This plate closes the rear of a servo motor's body and carries the rear bearing. Datum: the body's rear face and the shaft axis; angles seen from behind, 0° to the right.

- Body: 50.8 mm square, 45 H7 register, M3 threads 21.4 mm off both centre lines, upper left and lower right.
- Bearing 22 × 7: slides, front face 3.9 mm inside the body, 14 N across. A wave washer behind it needs a 1.4 mm gap.
- Sensor ring board, 42.3 mm across: back 3.9 mm inside the body, with copper underneath. M2.5 screws at 90° and 270° and a 2.5 mm pin at 155°, all at radius 17.5.
- Passing through: the 7.8 mm shaft; a lead seal for an 8 mm hole at 0°, radius 16.5; a post at 190°, radius 17.8, 5.8 mm radially by 11.6 mm, held within 0.5°.
- Behind: a flat housing with a 16 H7 hole and four M3 screws on a 38.1 mm circle at 45°.

We need 800 a year.

The bearing seat, body register and housing register must run true to each other, so this is a turned part: aluminium 6061-T6 square bar, worked from both sides, then milled for the holes and window.

The plate is 5.6 mm thick. A 5.5 mm spigot enters the body and a 2 mm pilot enters the housing. The bearing seat is 22.014 mm, loose enough to slide. It ends 4.5 mm behind the datum, which leaves the washer its 1.4 mm.

A 42.6 mm dish seats the board, and a 0.6 mm deep arc keeps metal off its copper. The post's window is 11.8 mm long, so the post has 0.1 mm each way, or 0.3° of turn.

Two corners are let down by 2.8 mm. The M3 pan heads, 2.4 mm high, then lie below the face and the housing sits flat.

The part in build123d (millimetres):

```python
"""Rear plate."""

import math
from build123d import *

PITCH = {2: 0.4, 2.5: 0.45, 3: 0.5, 4: 0.7}
CLEAR = {2: 2.4, 2.5: 2.9, 3: 3.4}
LEAD_IN = 0.3
FIT = 0.02  # mean play of an h7 spigot in its H7 register
SIDE = 50.8
HALF = AXIS_Z = SIDE / 2
REAR_BORE = 45
CORNER = 21.4  # corner screws, from the axis
PLATE_T, PLATE_CORNER_R = 5.6, 1.5
RELIEF_EDGE, RELIEF_DEPTH, RELIEF_R, REAR_RELIEF_CHAMFER = 17, 2.8, 4.4, 1.2
PILOT_H = 2
MOUNT_PCD = 38.1  # four M3 for the housing
REAR_SPIGOT_H, DISH_D, DISH_Z, REAR_PILOT_D, REAR_HOLE_D = 5.5, 42.6, 3.9, 16, 10
REAR_SEAT_D = 22.014
LEAD_R, LEAD_HOLE_D = 16.5, 8  # the Hall leads' way, which passes their plug
BEARING_W = 7
WAVE_GAP = 1.4
REAR_BEARING_X = DISH_Z - BEARING_W
REAR_SEAT_Z = WAVE_GAP - REAR_BEARING_X
POST_R = 17.8
POST_ANGLE = -10
POST_WINDOW = (6.2, 11.8, 2.8)
HALL_SCREW_R = 17.5
HALL_THREAD_L = 6
HALL_DRILL_L = 7.2
DOWEL_D = 2.5
DOWEL_PRESS = 0.02
DOWEL_ANGLE = 25
DOWEL_DEPTH = 4.4
HALL_RELIEF_W, HALL_RELIEF_DEPTH, HALL_RELIEF_ARC = 9.2, 0.6, 64  # room in the rear plate under the board's copper


def polar(r, degrees):
    return r * math.cos(math.radians(degrees)), r * math.sin(math.radians(degrees))


def turned(x, y, degrees):
    return tuple(a + b for a, b in zip(polar(x, degrees), polar(y, degrees + 90)))


def oblong(size, r=0, angle=0):
    """The corners of a rounded rectangle that lies across the ray at this angle, r from the axis."""
    width, length, corner_r = size
    return [(*turned(r + x * width / 2, y * length / 2, angle), corner_r) for x, y in ((1, -1), (1, 1), (-1, 1), (-1, -1))]


def from_behind(points):
    return [(-x, y) for x, y in points]


FRONT_CORNERS = [(CORNER, CORNER), (-CORNER, -CORNER)]
REAR_CORNERS = from_behind(FRONT_CORNERS)
MOUNT_HOLES = [polar(MOUNT_PCD / 2, a) for a in (45, 135, 225, 315)]
HALL_SCREWS, DOWEL_AT = [polar(HALL_SCREW_R, a) for a in (90, 270)], polar(HALL_SCREW_R, DOWEL_ANGLE)
POST_ANGLE_BEHIND = 180 - POST_ANGLE


def rounded(corners, grow=0):
    """The sketch of an outline with a radius at each corner."""
    with BuildSketch() as sketch:
        Polygon(*[corner[:2] for corner in corners], align=None)
        for radius in {corner[2] for corner in corners} - {0}:
            fillet([sketch.vertices().sort_by_distance((x, y, 0))[0] for x, y, r in corners if r == radius], radius)
        if grow:
            offset(amount=grow)
    return sketch.sketch


def step(d, z0, z1, mode=Mode.ADD):
    """A turned diameter from z0 to z1."""
    with Locations((0, 0, (z0 + z1) / 2)):
        Cylinder(d / 2, abs(z1 - z0), mode=mode)


def bore(d, z0, z1):
    step(d, z0, z1, Mode.SUBTRACT)


def rims(part, *places):
    """The circular edges at (diameter, z)."""
    circles = part.edges().filter_by(GeomType.CIRCLE)
    return [e for e in circles for d, z in places if abs(2 * e.radius - d) < 1e-4 and abs(e.arc_center.Z - z) < 1e-4]


def tapped(size, thread_l, drill_l):
    """A blind tapped hole at each current location."""
    CounterBoreHole((size - PITCH[size]) / 2, size / 2, thread_l, drill_l)


def plate_blank(corners):
    """The square of an end plate, with two corners let down for the screw heads."""
    with BuildPart() as blank:
        with BuildSketch():
            RectangleRounded(SIDE, SIDE, PLATE_CORNER_R)
        extrude(amount=PLATE_T)
        with BuildSketch(Plane.XY.offset(PLATE_T)):
            with Locations(*[(x / CORNER * (RELIEF_EDGE + HALF), y / CORNER * (RELIEF_EDGE + HALF)) for x, y in corners]):
                RectangleRounded(SIDE, SIDE, RELIEF_R)
        extrude(amount=-RELIEF_DEPTH, mode=Mode.SUBTRACT)
        with Locations(*corners):
            Hole(CLEAR[3] / 2)
    return blank.part


with BuildPart() as plate:
    add(plate_blank(REAR_CORNERS))
    top = plate.edges().group_by(Axis.Z)[-1]
    chamfer([e for e in top if max(abs(e.center().X), abs(e.center().Y)) < HALF - PLATE_CORNER_R], REAR_RELIEF_CHAMFER)
    step(REAR_PILOT_D - FIT, PLATE_T, PLATE_T + PILOT_H)
    step(REAR_BORE - FIT, -REAR_SPIGOT_H, 0)
    bore(DISH_D, -REAR_SPIGOT_H, -DISH_Z)
    bore(REAR_SEAT_D, -DISH_Z, REAR_SEAT_Z)
    bore(REAR_HOLE_D, REAR_SEAT_Z, PLATE_T + PILOT_H)
    with BuildSketch(Plane.XY.offset(-DISH_Z)):
        SlotArc(Edge.make_circle(LEAD_R, start_angle=-HALL_RELIEF_ARC, end_angle=HALL_RELIEF_ARC), HALL_RELIEF_W)
    extrude(amount=HALL_RELIEF_DEPTH, mode=Mode.SUBTRACT)
    with Locations((LEAD_R, 0)):
        Hole(LEAD_HOLE_D / 2)
    chamfer(rims(plate, (REAR_PILOT_D - FIT, PLATE_T + PILOT_H), (REAR_BORE - FIT, -REAR_SPIGOT_H), (DISH_D, -REAR_SPIGOT_H),
                 (REAR_SEAT_D, -DISH_Z), (LEAD_HOLE_D, HALL_RELIEF_DEPTH - DISH_Z)), LEAD_IN)
    extrude(rounded(oblong(POST_WINDOW, POST_R, POST_ANGLE_BEHIND)), PLATE_T, both=True, mode=Mode.SUBTRACT)
    with Locations(*MOUNT_HOLES):
        Hole(3 / 2)
    with Locations(Plane((0, 0, -DISH_Z), (-1, 0, 0), (0, 0, -1))):  # the Hall board's seat
        with Locations(*HALL_SCREWS):
            tapped(2.5, HALL_THREAD_L, HALL_DRILL_L)
        with Locations(DOWEL_AT):
            CounterBoreHole(DOWEL_D / 2 - 0.1, (DOWEL_D - DOWEL_PRESS) / 2, DOWEL_DEPTH, DOWEL_DEPTH + 1)

result = plate.part
```
